This is the standing foot of a welding robot's arm. Heights are from its sole.

- Below: a steel plate with four M16 threads on a 300 mm square and two 8 mm dowels at (−115, −150) and (115, 150). Other screw heads begin 197 mm from the centre lines.
- Inside: a reducer with a 222 mm flange, seated at 45 mm, eight M10 on a 204 circle. Its 182 mm body hangs 30 mm below the seat.
- Above: a 296 mm disc turns between 124 and 140 mm; a wider one turns from 154 mm up. At the joint's zero, a 4 mm gauge hole in the smaller disc's edge faces −x at 132 mm.
- A replaceable stop pin, 20 × 80, stands at (−135, 0) and must be driven out from below. A rubber sleeve, 32 mm across and 44 mm long, covers all that stands out of its hole. A rib strikes it at 92 mm with up to 20 kN.
- Cables rise through the middle.
- Torque 1,225 N m, tilting moment 1,240 N m.
- The arm is lifted by this part.
- 200 a year.

A drum on a square foot suits these interfaces, and at this volume I cast it in sand. Ductile iron takes the blow on the stop without cracking.

One core shapes the whole inside, since the drum is open at both ends. A 20 mm floor carries the reducer and takes its M10 threads right through. Draft brings the drum's wall from about 12 mm at that floor to 8 mm at the rim. The rim ends at 153 mm, just under the turning disc.

The foot is 340 mm square and 26 mm thick. Counterbores sink the M16 heads and leave 9.5 mm beneath them. Four M12 threads take eye bolts.

The stop pin stands in a boss joined to the wall, which ends at 66 mm. The rib therefore strikes 26 mm higher, and the pin bends before the boss breaks. Its hole is reamed 36 mm deep, with a 10 mm hole below for a drift. Four 7 mm holes drain the floor.

The model, in CadQuery:

```python
"""Base."""

import math
import cadquery as cq

DECK_Z, RISER_H = 225, 260  # their sum is the sole's height above the floor
BASE_Z = DECK_Z + RISER_H
TURRET_Z = BASE_Z + 140  # top of the 296 mm disc, above the floor
DRAFT, STOCK, LEAD_IN = 1, 2, 0.6  # castings' draft and machining stock; chamfer at the mouth of a seat
MILLED_PLAY = 0.06  # a larger seat is circled out with an end mill, and is so much wider


def polar(radius, angle, centre=(0, 0)):
    return centre[0] + radius * math.cos(math.radians(angle)), centre[1] + radius * math.sin(math.radians(angle))


def turned(profile):
    """A solid of revolution about z from corners (diameter, z)."""
    return cq.Workplane("XZ").polyline([(d / 2, z) for d, z in profile]).close().revolve(360, (0, 0, 0), (0, 1, 0))


def level(z):
    return cq.Workplane("XY", origin=(0, 0, z))


J1_FLANGE_D, J1_BODY = 222, 182
J1_SCREWS = (204, 8, 10)  # circle, count, size
DRUM_D, BASE_H, FOOT, FOOT_H, LUG = 325, 153, 340, 26, 52
WEB_Z = (25, 45)  # the floor that carries the reducer
STOP_R, STOP_BOSS, STOP_Z, STOP_PIN, STOP_SLEEVE = 135, 19, 66, (20, 80), (19.5, 32, 44)  # J1 stop; the pin is struck 26 above its boss, so that it bends first
STOP_DEPTH = STOP_PIN[1] - STOP_SLEEVE[2]
STOP_HOLE_POINT = [(0, 0), (0, -4.3), (STOP_PIN[0] - 0.5, -0.75), (STOP_PIN[0] - 0.5, 0)]  # what the drill leaves under the reamed length


def base_pattern():
    half, waist = FOOT / 2, FOOT / 2 - 5
    side = [(half, -half), (half, LUG - half), (waist, LUG + 8 - half), (waist, half - LUG - 8), (half, half - LUG)]
    foot = [(a * c - b * s, a * s + b * c) for c, s in ((1, 0), (0, 1), (-1, 0), (0, -1)) for a, b in side]
    shape = (
        cq.Sketch()
        .polygon(foot + foot[:1])
        .vertices("not ((>X or <X) and (>Y or <Y))")
        .fillet(4)
        .reset()
        .vertices("(>X or <X) and (>Y or <Y)")
        .fillet(16)
        .reset()
    )
    lean = (BASE_H - FOOT_H) * math.tan(math.radians(DRAFT))
    drum = turned([(0, FOOT_H), (DRUM_D + lean, FOOT_H), (DRUM_D - lean, BASE_H + STOCK), (0, BASE_H + STOCK)])
    return level(-STOCK).placeSketch(shape).extrude(FOOT_H + STOCK, taper=DRAFT).union(drum)


def stop_boss(start):
    """The stop pin's boss, widening towards the drum's wall."""
    angle = math.degrees(math.acos(4 / (DRUM_D / 2 - STOP_R)))
    x1, y1 = polar(STOP_BOSS, angle, (-STOP_R, 0))
    x2, y2 = polar(STOP_BOSS + 4, angle, (-DRUM_D / 2, 0))
    return (
        level(start)
        .moveTo(x2, -y2)
        .lineTo(x1, -y1)
        .threePointArc((STOP_BOSS - STOP_R, 0), (x1, y1))
        .lineTo(x2, y2)
        .close()
        .extrude(STOP_Z - start, taper=DRAFT)
    )


floor = WEB_Z[1] + STOCK
lower_core = turned([(0, -STOCK), (300, -STOCK), (298, WEB_Z[0]), (0, WEB_Z[0])]).faces(">Z").edges().fillet(6)
upper_core = turned([(0, floor), (303, floor), (307, BASE_H + STOCK), (0, BASE_H + STOCK)]).faces("<Z").edges().fillet(3)

base = (
    base_pattern()
    .cut(lower_core)
    .cut(upper_core.cut(stop_boss(floor - 1)))
    # sole and rim milled flat
    .intersect(cq.Workplane("XY").box(360, 360, BASE_H, centered=(True, True, False)))
)

# the reducer's seat, its threads and the drains
base = base.copyWorkplane(level(floor)).hole(J1_FLANGE_D + 4, STOCK)
bore = J1_BODY + MILLED_PLAY
base = base.copyWorkplane(level(WEB_Z[1])).cskHole(bore, bore + 2 * LEAD_IN, 90)
base = base.copyWorkplane(level(floor)).polarArray(STOP_R, 45, 360, 4).hole(7)
base = base.copyWorkplane(level(WEB_Z[1])).polarArray(J1_SCREWS[0] / 2, 180 / J1_SCREWS[1], 360, J1_SCREWS[1]).hole(J1_SCREWS[2])

# the foot
base = base.copyWorkplane(level(FOOT_H)).rarray(300, 300, 2, 2).cboreHole(17.5, 26, 16.5)  # M16 on a 300 square
base = base.copyWorkplane(level(FOOT_H)).rarray(300, 230, 2, 2).hole(12)  # for eye bolts
base = base.cut(level(0).pushPoints([(-115, -150), (115, 150)]).circle(4).extrude(14))  # dowels

# the stop pin's hole
base = base.copyWorkplane(level(STOP_Z)).pushPoints([(-STOP_R, 0)]).hole(STOP_PIN[0], STOP_DEPTH)
base = base.copyWorkplane(level(STOP_Z)).pushPoints([(-STOP_R, 0)]).hole(10)  # a bent pin is driven out through it
base = base.cut(turned(STOP_HOLE_POINT).translate((-STOP_R, 0, STOP_Z - STOP_DEPTH)))

# at the axis's zero a gauge pin slides through
base = base.cut(cq.Workplane("YZ", origin=(-DRUM_D / 2, 0, TURRET_Z - BASE_Z - 8)).circle(2).extrude(12))

result = base
```
